This ring ties a UV unit's drum to its deck, lid seal and hinge; 60 a year, in nitrogen. From its top centre, y rearward: the drum's 2 mm wall (outer radius 221) is bonded in from below; the deck (radius 212) seats 6.3 mm down, with M3 screws at radius 208 on the diagonals, a clamp ring of radius 193 hanging through and a 2 mm gasket, radius 194 to 197.5, squeezed to 1.4; the lid stops 0.6 mm up on a hollow 4 mm seal, radius 222, squeezed 20%. It carries a damper (M10 x 1, y 204, 510 N), switches (M5 x 0.5, ±40, -202), a 25 x 6 mm keeper (y -208.5), an M4 earth screw (-83, 186) and a hinge 73.4 mm wide, ending at y 254 (M5, ±8, 236; 11 N·m). Nitrogen passes from M5 fittings at (±202, 0) to deck holes at (±138, ±156); air leaves by a slot in the deck's own underside (y 201 to 207, 5 mm high) and through the rear rim, 12 to 19 degrees off centre.

Grooves, threads and a level seat in one piece call for milling from 6061-T6 plate, then anodising. The film insulates, so the earth screw's thread and a 12 mm circle round it on the underside are masked and stay bare.

The 13 mm thickness is the 6.3 mm deck recess plus a 6.7 mm ledge, which gives the damper nearly seven turns of thread before its lock nut. The seal groove is 2.6 mm deep: the 4 mm cord is pressed to 2.6 + 0.6 = 3.2 mm, the 20% asked for. The drum's groove below is 3 mm wide, for 0.5 mm of glue on each side, and 5.4 mm of metal remains between the two grooves, save at the air holes, which leave 0.95 mm above them and 1.95 mm below.

Two arc channels, 4 x 2.5 mm, carry the nitrogen in the ledge; the deck closes them. The gasket's rebate is 1.4 mm deep, so the deck lands on metal. It lies inboard of the channels and keeps gas out of the drum.

Ten radial 2.5 mm holes let the air out. A rear lug, 74 mm wide and reaching y 254, carries the hinge.

The part in CadQuery (millimetres):

```python
"""Body ring. Its top is z = 0. The deck covers the two nitrogen channels in its ledge; the gasket in the rebate shuts them off from the drum."""

from math import atan2, cos, radians, sin, sqrt
import cadquery as cq


def polar(r, angles):
    return [(r * cos(radians(a)), r * sin(radians(a))) for a in angles]


CLEAR = {3: 3.4, 4: 4.5, 5: 5.5}  # clearance holes
BREAK = 0.3  # on the lower outer edge, which a hand meets
SHELL_R = 221
WALL = 2
RIM_R, RIM_Z, RING_H, RIM_CHAMFER = 228.5, 200, 13, 1
RING_BORE_R, DRUM_GROOVE_W, DRUM_GROOVE_H = 194, 3, 5
LUG_W, LUG_Y, LUG_FILLET = 74, 254, 6
SEAL_R = 222
SEAL_GROOVE_W = 5
SEAL_GROOVE_H = 2.6
REBATE_R = 198
REBATE_H = 1.4
GAS_ANGLE = 48.5
CHANNEL_R, CHANNEL_W, CHANNEL_H = 202, 4, 2.5
GAS_FEEDS = polar(CHANNEL_R, (0, 180))
BLEED_ANGLES, BLEED_D, BLEED_DROP = [90 + s * a for s in (-1, 1) for a in (12.5, 14, 15.5, 17, 18.5)], 2.5, 4.8
DECK_R = 212
DECK_PROUD = 1.5
DECK_PLAY = 0.3
DECK_SCREW_R = 208
GLASS_T = 4
LIP_T = 2.2
GASKET_SET = 0.8
DECK_T, DECK_Z = LIP_T + GLASS_T + 2 * GASKET_SET, RIM_Z + DECK_PROUD
LEDGE_Z = DECK_Z - DECK_T
DECK_SCREWS = polar(DECK_SCREW_R, range(45, 360, 90))
CATCH_Y = -208.5
KEEPER_SEAT = (31, 6.2)
KEEPER_SEAT_H = 0.5
SWITCHES = [(-40, -202), (40, -202)]
SWITCH_D = 5
PIN_Y = 236
BASE_SCREWS = [(x, PIN_Y) for x in (-8, 8)]
DAMPER_Y = 204
DAMPER_D = 10
RING_EARTH_AT = (-83, 186)


def ring(inner, outer, z0, z1):
    return cq.Workplane("XY", origin=(0, 0, z0)).circle(outer).circle(inner).extrude(z1 - z0)


def rim_outline():
    """The rim's circle with the lug at +y, filleted where they meet."""
    half = LUG_W / 2
    x = half + LUG_FILLET  # centre of the fillet
    y = sqrt((RIM_R + LUG_FILLET) ** 2 - x ** 2)
    turn = atan2(y, x) / 2
    mid_x, mid_y = x - LUG_FILLET * cos(turn), y - LUG_FILLET * sin(turn)
    scale = RIM_R / (RIM_R + LUG_FILLET)
    rim_x, rim_y = x * scale, y * scale
    return (
        cq.Workplane("XY")
        .moveTo(-half, LUG_Y)
        .lineTo(half, LUG_Y)
        .lineTo(half, y)
        .threePointArc((mid_x, mid_y), (rim_x, rim_y))
        .threePointArc((0, -RIM_R), (-rim_x, rim_y))
        .threePointArc((-mid_x, mid_y), (-half, y))
        .close()
    )


def gas_channel():
    """An arc about +x whose two ends turn outwards to the deck screws' radius."""
    def at(r, across, angle):
        c, s = cos(radians(angle)), sin(radians(angle))
        return (r * c - across * s, r * s + across * c)

    w = CHANNEL_W / 2
    k = w * sqrt(0.5)
    inner, outer = CHANNEL_R - w, CHANNEL_R + w
    corner = sqrt(outer ** 2 - w ** 2)  # where an end leaves the outer wall
    lo, hi = -GAS_ANGLE, GAS_ANGLE
    return (
        cq.Workplane("XY", origin=(0, 0, LEDGE_Z - RIM_Z))
        .moveTo(*at(inner, 0, lo))
        .threePointArc((inner, 0), at(inner, 0, hi))
        .threePointArc(at(CHANNEL_R - k, k, hi), at(CHANNEL_R, w, hi))
        .lineTo(*at(DECK_SCREW_R, w, hi))
        .threePointArc(at(DECK_SCREW_R + w, 0, hi), at(DECK_SCREW_R, -w, hi))
        .lineTo(*at(corner, -w, hi))
        .threePointArc((outer, 0), at(corner, w, lo))
        .lineTo(*at(DECK_SCREW_R, w, lo))
        .threePointArc(at(DECK_SCREW_R + w, 0, lo), at(DECK_SCREW_R, -w, lo))
        .lineTo(*at(CHANNEL_R, -w, lo))
        .threePointArc(at(CHANNEL_R - k, -k, lo), at(inner, 0, lo))
        .close()
        .extrude(-CHANNEL_H)
    )


body = (
    rim_outline()
    .extrude(-RING_H)
    .faces(">Z").edges().chamfer(RIM_CHAMFER)
    .faces("<Z").edges().chamfer(BREAK)
    .moveTo(0, 0).hole(2 * RING_BORE_R)
    .moveTo(0, 0).hole(2 * (DECK_R + DECK_PLAY), RIM_Z - LEDGE_Z)
    .moveTo(0, 0).hole(2 * REBATE_R, RIM_Z - LEDGE_Z + REBATE_H)
)

for r, w, z, h in ((SEAL_R, SEAL_GROOVE_W, -SEAL_GROOVE_H, SEAL_GROOVE_H),
                   (SHELL_R - WALL / 2, DRUM_GROOVE_W, -RING_H, DRUM_GROOVE_H)):
    body = body.cut(ring(r - w / 2, r + w / 2, z, z + h))

for side in (0, 180):
    body = body.cut(gas_channel().rotate((0, 0, 0), (0, 0, 1), side))

keeper_seat = (
    cq.Workplane("XY", origin=(0, CATCH_Y, LEDGE_Z - RIM_Z))
    .slot2D(*KEEPER_SEAT)
    .extrude(-KEEPER_SEAT_H)
)
body = body.cut(keeper_seat)

for d, places in ((3, DECK_SCREWS), (4, [RING_EARTH_AT]), (5, GAS_FEEDS), (SWITCH_D, SWITCHES),
                  (DAMPER_D, [(0, DAMPER_Y)]), (CLEAR[5], BASE_SCREWS)):
    body = body.pushPoints(places).hole(d)

bleed = cq.Workplane("YZ", origin=(DECK_R, 0, -BLEED_DROP)).circle(BLEED_D / 2).extrude(RIM_R - DECK_R)
for a in BLEED_ANGLES:
    body = body.cut(bleed.rotate((0, 0, 0), (0, 0, 1), a))

result = body
```
